Electronics sit between two body plates at the nose of a spraying drone. This part closes the gap round the front, from one arm block to the other.

Positions are x/y in mm from the drone's centre, nose at -x:
- plates 50 apart; their edge runs through corners at -301/0 (radius 300) and -287/±104 (radius 50), then towards -227.9/±136.7, where it meets the arm blocks;
- M4 bolts pass both plates at -290.5/±25, -282.5/±83 and -233/±124;
- arm blocks, 60 wide, have the middle of their outer end at -215.1/±167.7 and point 49° off the nose;
- a circuit board reaches -285/±48, and a leg block has a corner at -246.8/±118.4.

The arm blocks carry the flight loads. This part takes only the bolts' clamp, up to 500 N each. It must shed spray and wash water. 500 a year.

A curved wall with six bolt bosses is one moulding, and has no joints along its length where water could enter. Glass-filled nylon is stiff enough under the light clamp.

The wall follows the plates' edge, 1 mm inside it round the nose. From there it heads for -222/±137, so that it lies about 3 mm inside the edge by the arm blocks. Its thickness averages 3 mm. Everything is shaped from one side, against a flat plate on the other. So the outside leans in by 0.6° and the inside opens by the same angle: the wall is 3.5 mm at the bottom and 2.5 mm at the top.

The bosses start at 9.5 mm, which leaves about 0.8 mm to the circuit board. Their holes are 4.5 mm at the bottom and widen upward with the core pins. The smallest ring, at the top, has about 32 mm², so 500 N gives 16 MPa even without help from the wall. Fillets of 1 mm blend the bosses in.

Both ends are cut parallel to the arm blocks in plan, with 0.3 mm of clearance and the same draft. So a slit stays at each end, 0.3 mm wide at the bottom and 0.8 mm at the top, and left open it would let wash water in to the electronics. Once the frame is bolted up, each slit is closed from outside with a 3 mm bead of silicone, from plate to plate. The silicone is a neutral-curing kind, because the acid that other kinds give off corrodes copper. The beads are cut with a knife when the frame has to be opened, and laid afresh afterwards.

CAD program (FreeCAD, mm):

```python
"""Nose band."""

import FreeCAD as App
import Part
from FreeCAD import Vector
from math import cos, hypot, radians, sin, tan

MOTOR_XY = 530
FRONT_SWEEP = 49                                 # arm to the long axis
FRONT_REACH, INNER_REACH = 300, 180              # fold to rotor; arm seat to fold
FRAME_H = 50
NOSE = [(-301, 0, 300), (-287, 104, 50), (-222, 137, 40)]     # half outline: x, y, corner radius
BAND_INSET, BAND_WALL, BOSS_D, DRAFT = 1, 3, 9.5, 0.6
NOSE_BOLTS = [(-290.5, 25), (-282.5, 83), (-233, 124)]
SEAT_W = 60
CLEAR = {3: 3.4, 4: 4.5, 5: 5.5}


def both(points):
    """The points and their mirror images across the long axis."""
    return [(x, s * y) for x, y in points for s in ((-1, 1) if y else (1,))]


def mirrored(half):
    """A whole outline from its half at y >= 0."""
    return half + [(p[0], -p[1], *p[2:]) for p in half[::-1] if p[1]]


def outline(corners, z, inset=0):
    """A wire at height z through clockwise convex corners (x, y, radius), drawn in by inset."""
    points = [Vector(x, y, z) for x, y, _ in corners]
    normals = []                                 # inward, one for each side
    for a, b in zip(points, points[1:] + points[:1]):
        d = (b - a).normalize()
        normals.append(Vector(d.y, -d.x, 0))

    runs = []
    for i, (p, corner) in enumerate(zip(points, corners)):
        n1, n2, r = normals[i - 1], normals[i], corner[2]
        diagonal = (n1 + n2) * (1 / (1 + n1.dot(n2)))
        if r:
            centre = p + diagonal * r
            middle = (n1 + n2).normalize()
            runs.append([centre - n * (r - inset) for n in (n1, middle, n2)])
        else:
            runs.append([p + diagonal * inset])

    edges = []
    for run, following in zip(runs, runs[1:] + runs[:1]):
        if len(run) == 3:
            edges.append(Part.Arc(*run).toShape())
        edges.append(Part.LineSegment(run[-1], following[0]).toShape())
    return Part.Wire(edges)


def drafted(d, length, place, direction=Vector(0, 0, 1), angle=DRAFT):
    """A moulded boss or core pin that tapers away from its place."""
    return Part.makeCone(d / 2, d / 2 - length * tan(radians(angle)), length, place, direction)


def flare(depth):
    """What the draft adds to the radius of a moulded bore, from its floor to its mouth."""
    return depth * tan(radians(DRAFT))


half = NOSE
bolts = both(NOSE_BOLTS)

(x1, y1, _), (x2, y2, _) = half[1:]
plan = mirrored([*half[:2], (2 * x2 - x1, 2 * y2 - y1, 0)])
outer = Part.makeLoft([outline(plan, 0, BAND_INSET),
                       outline(plan, FRAME_H, BAND_INSET + flare(FRAME_H))], True, True)
inner = Part.makeLoft([outline(plan, 0, BAND_INSET + BAND_WALL + flare(FRAME_H)),
                       outline(plan, FRAME_H, BAND_INSET + BAND_WALL)], True, True)
wall = outer.cut(inner)

bosses = []
for x, y in bolts:
    boss = drafted(BOSS_D, FRAME_H, Vector(x, y, 0))
    boss.rotate(Vector(x, y, 0), Vector(0, 0, 1), 150 if y > 0 else -150)    # the seam lies inside the wall
    bosses.append(boss)
wall = wall.fuse(bosses).removeSplitter()

# the upright creases between the bosses and the wall
creases = [e for e in wall.Edges
           if e.BoundBox.ZLength > FRAME_H - 1
           and any(hypot(e.CenterOfMass.x - x, e.CenterOfMass.y - y) < BOSS_D / 2 for x, y in bolts)]
wall = wall.makeFillet(1, creases)

for x, y in bolts:
    wall = wall.cut(drafted(CLEAR[4] + 2 * flare(FRAME_H), FRAME_H, Vector(x, y, FRAME_H), Vector(0, 0, -1)))

heading = radians(180 - FRONT_SWEEP)
for side in (1, -1):                             # the slit beside each arm block is sealed with silicone at assembly
    along = Vector(cos(heading), side * sin(heading), 0)
    way = Vector(-sin(heading), side * cos(heading), 0)
    root = Vector(-MOTOR_XY, side * MOTOR_XY, 0) - along * (FRONT_REACH + INNER_REACH)
    foot = root + way * (SEAT_W / 2 + 0.3)
    wall = wall.cut(Part.makeCylinder(100, 100, foot, Vector(0, 0, tan(radians(DRAFT))) - way))

# open the band at the back
wall = wall.cut(Part.makeBox(50, 400, FRAME_H + 2, Vector(2 * x2 - x1 - 20, -200, -1)))

result = wall
Part.show(result)
```
